We need a contact pin that brings 0.5 A to a perforated titanium electrode, 0.8 mm thick, whenever its tray is set down. Volume is 1,500 a year.

Datum: the electrode's upper face, z up. The pin is welded for good into a 6.1 mm hole there. Directly below is a blind socket with a 4 mm contact cage: its mouth is at z −6.5 and its bore is 15 mm deep. The mouth is flared to 5.2 mm. The tray may arrive up to 1.5 mm off centre, and the electrode has another 0.8 mm of play to each side in the tray until it is clamped there. A foam washer, 10 mm across with a 3.8 mm hole and 3 mm thick, rides on the pin and should be squeezed by about a quarter against the socket's top, to keep buffer out.

Above, a bare opposite electrode can come down to z 2.5 and must stay 2 mm away. The pin is wet and at positive potential. Plugging takes about 8 N, pulling about 5 N.

Being wet and positive, the pin has to be the same platinised titanium as the electrode; that also makes the weld simple, and both are plated together. It is round throughout, so it is turned from bar in one chucking.

The 6 mm head fills the hole with 0.05 mm around it and stands 0.3 mm proud for the weld, which leaves 2.2 mm to the opposite electrode. An 8 mm collar, 3.5 mm high, butts against the electrode's underside. It ends 2.2 mm above the socket, so the 3 mm foam is squeezed by 27%.

The 4 mm shank enters the socket by 12.5 mm and stops 2.5 mm short of the bottom, so the tray's own feet decide its height. The last 1.5 mm tapers to 1 mm across. With the 5.2 mm mouth, a 2 mm tip would still find its way in when 1.5 mm off centre. It would not when the electrode is clamped 0.8 mm off in its tray as well: the tip would then reach 1 + 1.5 + 0.8 = 3.3 mm from the socket's centre, 0.7 mm past the edge of the mouth, and land on the socket's top. The 1 mm tip alone would still reach 2.8 mm. So the tray's designer is asked to have the pin centred in the tray to within 0.5 mm, in any direction, while the electrode is clamped; a loose ring over the pin, inside the tray's bell around it, can hold it there. That gives 0.5 + 1.5 + 0.5 = 2.5 mm, inside the mouth's 2.6 mm.

CAD program (CadQuery, mm):

```python
"""Anode pin. Its head is welded tight in the anode."""

import cadquery as cq

CHIMNEY_Z = 44
SOCKET_HEAD = 2.5
ANODE_Z = 53
ANODE_T = 0.8
TERMINAL_D = 6
TERMINAL_PROUD = 0.3
COLLAR_D, COLLAR_H, PLUG_D, PLUG_DEPTH, PLUG_TIP = 8, 3.5, 4, 12.5, 1.5  # the anode's pin fits a 4 mm socket
TIP_D = 1  # finds the socket's 5.2 mouth from 2 mm off centre
PLUG_END = CHIMNEY_Z + SOCKET_HEAD - PLUG_DEPTH - ANODE_Z

head, collar, plug, seat = TERMINAL_D / 2, COLLAR_D / 2, PLUG_D / 2, -ANODE_T - COLLAR_H

result = (
    cq.Workplane("XZ")
    .polyline([
        (0, TERMINAL_PROUD), (head, TERMINAL_PROUD), (head, -ANODE_T), (collar, -ANODE_T), (collar, seat), (plug, seat),
        (plug, PLUG_END + PLUG_TIP), (TIP_D / 2, PLUG_END), (0, PLUG_END),
    ])
    .close()
    .revolve(360, (0, 0, 0), (0, 1, 0))
)
```
